- Carries a tilting rotor pod beside a drone's body and folds up by 75° for transport. One shape serves both sides.
- Datum: fold axis along y through the origin, x outward, z up.
- Shoulder: two ears of 14.5 mm radius with a 15 mm gap, a 0.5 mm washer on each side, an M4 pivot bolt. A 4 mm locking pin along y enters at z = -19.5, in a slot 5.6 mm wide.
- Pod axle: along x at z = 8; spigot 12 mm × 8 mm; its 26 mm flange sits at x = 85, with two tapping screws 9.8 mm above and below the axis. An M3 screw along y at x = 80, in a heat-set insert, bears on the spigot.
- Speed controller 28 × 14 × 4 mm under a heat sink with a 30 × 23.6 × 1.2 mm base, centred on x = 68.4, in the rotor's wash.
- Cover: 2 mm thick, lies on the arm's open side at y = -11 from x = 18.2 outward, and holds the other edge of the heat sink. Three 2.9 mm tapping screws along y: two through the arm into the cover's 5.8 mm bosses, at x = 42, z = 2.5 and x = 63, z = 4.5; one through the cover into the arm, at x = 52.5, z = 2.
- Three 3.4 mm cables enter from above near x = 27; motor leads leave outward or downward.
- Load: 22 N of thrust at x = 115, plus 0.5 N m from tilting the rotor.
- Rain must drain. 120 a year.

Thrust and tilting add up to 3 N m at the fold axis, which puts about 155 N on the locking pin. The pin enters a 5 mm thick keel below the pivot. Lead-ins and the pin's tip leave about 4 mm that bears, so the pressure is 155 / (4 × 4) = 9.7 MPa. Nylon stands that, so the arm can be one sintered PA12 piece with its cable room formed in. The axle's seat, the pivot and the pin's hole are reamed in one jig, because they set the rotor's position.

The root is a 14 mm tongue that fills the gap with its washers. Beyond it the arm is a channel 22 mm deep, open on one side so that cables and controller can be laid in. An open channel twists easily. A 1 mm shelf under the cables and a 0.8 mm side wall therefore close the lower part into a tube. At its low end a 4 mm hole goes straight down through the tube's floor, at x = 19, y = 0, and lets rain out. A drain in the side wall would fail: the cover shuts that wall from x = 18.2, so an opening from x = 18 to 20 would keep only a 0.2 mm slit, which holds water.

A raised block at the outer end takes the controller. Half of the heat sink's groove is cut in it, and the top is open so that the wash runs along the fins.

The model, in CadQuery:

```python
"""Arm. Fold axis on y at the origin, x outward; open toward -y."""

import cadquery as cq

WALL = 1.2
THIN_WALL = 1
RIB = 0.8
SLIP = 0.2
LEAD_IN = 0.4
LARGE_CLEAR = 3.4
LARGE_PILOT = 2.3
PUSH = 0.3  # play across a sintered seat into which something is pushed or bonded
INSERT_D = 4
ARM_HALF = 13
EAR_R = 14.5
TONGUE_HALF = 7
ARM_ROOT = 13.5
PIVOT_HOLE = 4.1
LATCH_R = 19.5
LATCH_HOLE = 4.1
KEEL_R = 5.5
KEEL_T = 5
ARM_END = 85
AXLE_Z = 8
ARM_SIDE = 2
ARM_BLOCK = (52, 28)
EAR_RELIEF_END = 9  # the reliefs for the shoulder's ears end square, 1.5 thick, and not in a knife edge
ARM_PROFILE = [(4, -ARM_ROOT), (16, -ARM_ROOT), (ARM_END, AXLE_Z - ARM_ROOT), (ARM_END, AXLE_Z + ARM_ROOT), (17, 15), (11, ARM_ROOT), (4, ARM_ROOT)]
ARM_SHELF = [(EAR_R + 2, -3.3), (ARM_END - 1.5, 2)]  # under the cables, a shelf and a side wall close the channel into a tube that resists twist
ARM_DRAIN = (19, 4)  # x and diameter of a hole in the tube's floor, at its low end; the cover would shut one in the side wall
ARM_SCREWS = [(42, 2.5), (63, 4.5)]
COVER_SCREW = (52.5, 2)
SPIGOT_SCREW_X = 80
ARM_RECESS = 1
ARM_INLET = 27
LOOP_PORT = 70
SINK_X = 68.4
SINK_Z = 25.3
SINK_SIZE = (30, 23.6, 1.2)
AXLE_SEAT = 12
AXLE_SPIGOT = (AXLE_SEAT - 0.04, 8)
FLANGE_HOLES = 9.8
FAR = 500


def pad(points, ys, r=0):
    """A polygon in x and z, with rounded corners, extruded between two values of y."""
    body = cq.Workplane("XZ", origin=(0, ys[1], 0)).polyline(points).close().extrude(ys[1] - ys[0])
    return body.edges("|Y").fillet(r) if r else body


def block(xs, ys, zs):
    """A box between limits in x, y and z."""
    size = (xs[1] - xs[0], ys[1] - ys[0], zs[1] - zs[0])
    return cq.Workplane("XY").box(*size, centered=False).translate((xs[0], ys[0], zs[0]))


def bosses(points, d, ys):
    """Cylinders along y at points in x and z."""
    return cq.Workplane("XZ", origin=(0, ys[1], 0)).pushPoints(points).circle(d / 2).extrude(ys[1] - ys[0])


def under_shelf(depth):
    return [*ARM_SHELF, *[(x, z - depth) for x, z in ARM_SHELF[::-1]]]


block_x, block_z = ARM_BLOCK
open_y, end_wall = -ARM_HALF + ARM_SIDE, ARM_END - AXLE_SPIGOT[1] - 1
inside = (open_y, -open_y)
face = (ARM_HALF - ARM_RECESS, ARM_HALF)

arm = pad(ARM_PROFILE, (-ARM_HALF, ARM_HALF)).union(
    pad([(block_x - 2, 15), (block_x, block_z), (ARM_END, block_z), (ARM_END, 15)], (-ARM_HALF, ARM_HALF))
)
for ys in [(-FAR, -TONGUE_HALF), (TONGUE_HALF, FAR)]:
    relief = bosses([(0, 0)], 2 * EAR_R + 1, ys).union(block((0, EAR_RELIEF_END), ys, (-EAR_R, EAR_R)))
    arm = arm.cut(relief)
arm = arm.union(bosses([(0, 0)], 2 * ARM_ROOT - 0.6, (-TONGUE_HALF, TONGUE_HALF)))

keel = (
    cq.Workplane("XZ", origin=(0, KEEL_T / 2, -LATCH_R / 2))
    .slot2D(LATCH_R + 2 * KEEL_R, 2 * KEEL_R, 90)
    .moveTo(0, -LATCH_R / 2)
    .circle(LATCH_HOLE / 2)
    .extrude(KEEL_T)
    .edges(cq.selectors.RadiusNthSelector(0))
    .chamfer(LEAD_IN)
)
arm = arm.union(keel)

channel = [
    (19.5, -11.7),
    (end_wall, -5.1),
    (end_wall, 21),
    (ARM_END - 1.5, 21),
    (ARM_END - 1.5, block_z - WALL),
    (block_x + 1.2, block_z - WALL),
    (block_x - 0.2, 17),
    (19.5, 13.9),
]
arm = arm.cut(block((18, FAR), (-FAR, open_y), (-FAR, FAR))).cut(pad(channel, inside))
arm = arm.cut(block((block_x - 2, ARM_END), inside, (SINK_Z + SINK_SIZE[2], FAR)))  # the wash runs off along the fins

# takes the heat sink's base, half in the arm and half in its cover
length, w, base = SINK_SIZE
arm = arm.cut(
    block(
        (SINK_X - (length + PUSH) / 2, SINK_X + (length + PUSH) / 2),
        (-(w + PUSH) / 2, (w + PUSH) / 2),
        (SINK_Z, SINK_Z + base + SLIP),
    )
)

end_x = (end_wall, ARM_END - 1.5)
pockets = (
    block(end_x, inside, (-4.3, 22))
    .cut(cq.Workplane("YZ", origin=(end_wall, 0, AXLE_Z)).circle((AXLE_SEAT + 5) / 2).extrude(end_x[1] - end_x[0]))
    .cut(block(end_x, (-3.5, 3.5), (-FAR, FAR)))
    .cut(block(end_x, (0, FAR), (AXLE_Z - 3.7, AXLE_Z + 3.7)))
)
arm = arm.cut(pockets)

arm = arm.cut(block((9.5, 20), (-TONGUE_HALF + 1.8, TONGUE_HALF - 1.8), (-11, 11)).edges("|Z").fillet(1))
arm = arm.cut(block((EAR_R + 2, 20), inside, (-11.7, 12.5)))
arm = arm.union(pad(under_shelf(THIN_WALL), inside))
side_wall = (open_y, open_y + RIB)
arm = arm.union(pad(under_shelf(FAR), side_wall).intersect(pad(ARM_PROFILE, side_wall)))
arm = arm.cut(cq.Workplane("XY", origin=(ARM_DRAIN[0], 0, -ARM_ROOT)).circle(ARM_DRAIN[1] / 2).extrude(3))
arm = arm.cut(
    cq.Workplane("XZ", origin=(0, TONGUE_HALF, 0)).polarArray(7.5, 36, 360, 5).circle(2.5).extrude(2 * TONGUE_HALF)
)

# the tapered recess of the arm's face, with its raised strip
arm = arm.cut(pad([(23, -6), (69, -2), (69, 10), (23, 4)], face, 2))
arm = arm.union(pad([(25, -2), (37, -0.5), (37, 3.5), (25, 2)], face, 1))
arm = arm.cut(pad([(72, 0), (ARM_END - 1, 1), (ARM_END - 1, 15), (72, 14)], face, 2))

arm = arm.union(bosses(ARM_SCREWS, 8.5, face))
arm = arm.cut(bosses(ARM_SCREWS, LARGE_CLEAR, (ARM_HALF - ARM_SIDE, ARM_HALF)))
arm = arm.union(bosses([COVER_SCREW], 5.8, inside))
arm = arm.cut(bosses([COVER_SCREW], LARGE_PILOT, (open_y, open_y + 9)))
arm = arm.cut(bosses([(0, 0)], PIVOT_HOLE, (-ARM_HALF, ARM_HALF)))

# seat of the tilt axle
seat_r, seat_depth = AXLE_SEAT / 2, AXLE_SPIGOT[1] + 2
seat = (
    cq.Workplane("XY", origin=(ARM_END, 0, AXLE_Z))
    .polyline([(0, 0), (0, seat_r + 0.5), (-0.5, seat_r), (-seat_depth, seat_r), (-seat_depth, 0)])
    .close()
    .revolve(360, (0, 0, 0), (1, 0, 0))
)
arm = arm.cut(seat)
arm = arm.cut(
    cq.Workplane("YZ", origin=(ARM_END, 0, AXLE_Z))
    .pushPoints([(0, -FLANGE_HOLES), (0, FLANGE_HOLES)])
    .circle(LARGE_PILOT / 2)
    .extrude(-8.2)
)
arm = arm.union(bosses([(SPIGOT_SCREW_X, AXLE_Z)], 7.5, face))
arm = arm.cut(bosses([(SPIGOT_SCREW_X, AXLE_Z)], INSERT_D, (0, ARM_HALF)))

# cable ports
arm = arm.cut(block((ARM_INLET - 7, ARM_INLET + 8), (open_y - 3, 4), (8, 25)).edges("|Z").fillet(2.5))
arm = arm.cut(cq.Workplane("XY", origin=(LOOP_PORT, -2, ARM_SHELF[1][1])).slot2D(13, 8, 90).extrude(-16))

result = arm
```
